Hand snips must open by themselves after each cut. This spring pushes their two handles apart.

Datum: the handles' pivot axis, x toward the hand, tool open; each handle then lies 19.5° from x.
- Round the pivot is a sleeve 10 mm in diameter. The room along the axis is 6.9 mm.
- Each handle is a channel. At 110 mm along it, the inside of its back is 15.8 mm off the handle's own line. The channel there is 6 mm wide inside, centred 1.05 mm to one side of the middle plane, on opposite sides for the two handles.
- A blade tang fills the space outward of y = 13 on each side as far as x = 32. The wire must pass inside it, then behind it. With the handles closed, the tang's inner edge has swung in and slopes from y = 8 at x = 6 to y = 3.5 at x = 32.
- The handles close by 39°.
- Return force 1 to 10 N at a hand 120 mm from the axis, over the whole stroke.
- 50,000 a year.

With a pivot to wrap round and two channels to push in, a torsion coil with long legs needs no extra anchors.

I use 2 mm spring steel wire, with about 2.5 turns at 14 mm mean diameter. The bore is 12 mm, and it stays above 11 mm when the coil winds up, so it clears the 10 mm sleeve.

Each leg runs straight back inside the tang, turns outward round a knee of 7 mm radius behind it, and then follows the handle to its seat at 110 mm. The coil is drawn as fitted and is tilted about 4° in place, which brings each tip to the middle of its channel.

The legs bend as well and act like about 1.5 more turns, so the rate is about 16 N mm per degree. It is formed with the coil 9° more open than fitted and each knee bent 4° further, which together put the tips 15° more open about the pivot. The knees' share keeps the bowed legs clear of the tangs as the tool closes. The spring then gives 240 N mm open and 865 N mm closed: 2 to 7 N at the hand. Bending stress reaches about 1,100 MPa, which calls for music wire.

CAD program (FreeCAD, mm):

```python
"""Spring."""

import math

import FreeCAD as App
import Part
from FreeCAD import Vector

SWING = 39
SHEET = 2
SPRING_SEAT = (110, 17.8, 10, 4.9)
WIRE, COIL_RADIUS, COIL_PITCH, LEG, LEG_ANGLE, KNEE_RADIUS = 2, 7, 2.05, 32, 4, 7
COIL_TURNS = 2.5 - LEG_ANGLE / 180
COIL_HEIGHT = COIL_TURNS * COIL_PITCH


def turned(x, y, angle):
    """The point (x, y) turned about the Z axis by an angle in degrees."""
    a = math.radians(angle)
    return Vector(x * math.cos(a) - y * math.sin(a), x * math.sin(a) + y * math.cos(a), 0)


ANKLE, SEAT = (turned(*p, SWING / 2) for p in ((43, 8), (SPRING_SEAT[0], SPRING_SEAT[1] - SHEET - WIRE / 2)))


def spring_leg():
    """Root, knee, ankle and tip of the leg that lies in the upper handle."""
    root, knee = (turned(x, COIL_RADIUS, LEG_ANGLE) for x in (0, LEG))
    return [point - Vector(0, 0, COIL_HEIGHT / 2) for point in (root, knee, ANKLE, SEAT)]


def rounded_path(points, radius):
    """An open wire through the points, with its inner corners rounded."""
    edges = []
    start = points[0]
    for before, corner, after in zip(points, points[1:], points[2:]):
        u = (before - corner).normalize()
        v = (after - corner).normalize()
        half = u.getAngle(v) / 2
        setback = radius / math.tan(half)
        arc_start = corner + u * setback
        arc_end = corner + v * setback
        arc_middle = corner + (u + v).normalize() * (radius / math.sin(half) - radius)
        edges.append(Part.LineSegment(start, arc_start).toShape())
        edges.append(Part.Arc(arc_start, arc_middle, arc_end).toShape())
        start = arc_end
    edges.append(Part.LineSegment(start, points[-1]).toShape())
    return Part.Wire(edges)


root, knee, *_ = spring_leg()
coil = Part.makeHelix(COIL_PITCH, COIL_HEIGHT, COIL_RADIUS)
coil.Placement = App.Placement(Vector(0, 0, root.z), App.Rotation(Vector(0, 0, 1), 90 + LEG_ANGLE))
path = rounded_path(spring_leg(), KNEE_RADIUS)
wire = Part.Wire([Part.Circle(root, knee - root, WIRE / 2).toShape()])

leg = path.makePipeShell([wire], True, False)
spring = coil.makePipeShell([wire], True, True).fuse([leg, leg.rotated(Vector(0, 0, 0), Vector(1, 0, 0), 180)])

result = spring
Part.show(result)
```
